Where a robot's cable harness enters the upper arm, a cast cover arches over it. The arch's mouth must be closed round the harness against spatter and dust.

Measured from the middle of the mouth's foot, on the flat housing face:
- The mouth is 33.6 mm wide at the foot and 30 mm at the top. It is 25.5 mm high, with upper corners of 13 mm radius. The cover's wall is about 10 mm thick there.
- The harness is 19 mm across, and its centre lies 12 mm above the foot.
- The harness is already laid, with plugs on its ends, when this part is fitted.
- The cover must lift off alone for service and leave harness and seal in place.
- No load beyond small movements of the harness; 5 to 45 °C, some oil.
- 300 a year.

The shape is flat and the load is nothing, so a mould isn't worth having: the grommet is cut from 5 mm NBR sheet.

Its outline follows the mouth but is 0.4 mm larger at the top and 0.5 to 0.6 mm larger at each side. The cover therefore squeezes it when screwed down. The foot stays on the housing face, where it is glued, so the cover comes away without it.

The hole is 18 mm for a 19 mm harness and grips it lightly. Its centre is 12 mm above the foot, in line with the cable.

Since the plugs can't pass the hole, a 0.5 mm slit runs from it to one side. The slit lies level, so the cover's downward squeeze nearly closes it, and the wall of the mouth covers its outer end.

The part in OpenSCAD (millimetres):

```openscad
/*
Grommet. Slit, to go round the harness; it fills the mouth of the inlet cover.

The origin is the middle of the hole, 12 above the middle of the foot; y points away from the housing face.
*/

$fn = 96;

HARNESS_D = 19;
SQUEEZE = 1;  // off the diameter of what this grommet or a rubber bush grips
GROMMET_T = 5;
LINER_T = 3;
STRAP_R = (HARNESS_D - SQUEEZE) / 2 + LINER_T;  // outer radius of the harness's rubber bush, which lies on the housing face, so this is the height of the harness's centre above the foot


module inlet_mouth(more = 0) {
    r = 13;
    foot_x = 17 + more;
    top_x = 15 + more;
    top_y = 25.5 + more;
    lean = atan((foot_x - top_x) / top_y);  // of the sides, from upright
    arc_x = top_x - r / tan((90 + lean) / 2);
    arc_y = top_y - r;
    steps = $fn / 4;
    arc = [for (i = [0 : steps])
        let (a = lean + (90 - lean) * i / steps)
        [arc_x + r * cos(a), arc_y + r * sin(a)]];

    polygon(concat(
        [[-foot_x, 0], [foot_x, 0]],
        arc,
        [for (i = [steps : -1 : 0]) [-arc[i].x, arc[i].y]]
    ));
}


linear_extrude(GROMMET_T)
    difference() {
        translate([0, -STRAP_R])
            inlet_mouth(0.4);
        circle(d = HARNESS_D - SQUEEZE);
        translate([0, -0.5 / 2])
            square([HARNESS_D, 0.5]);
    }
```
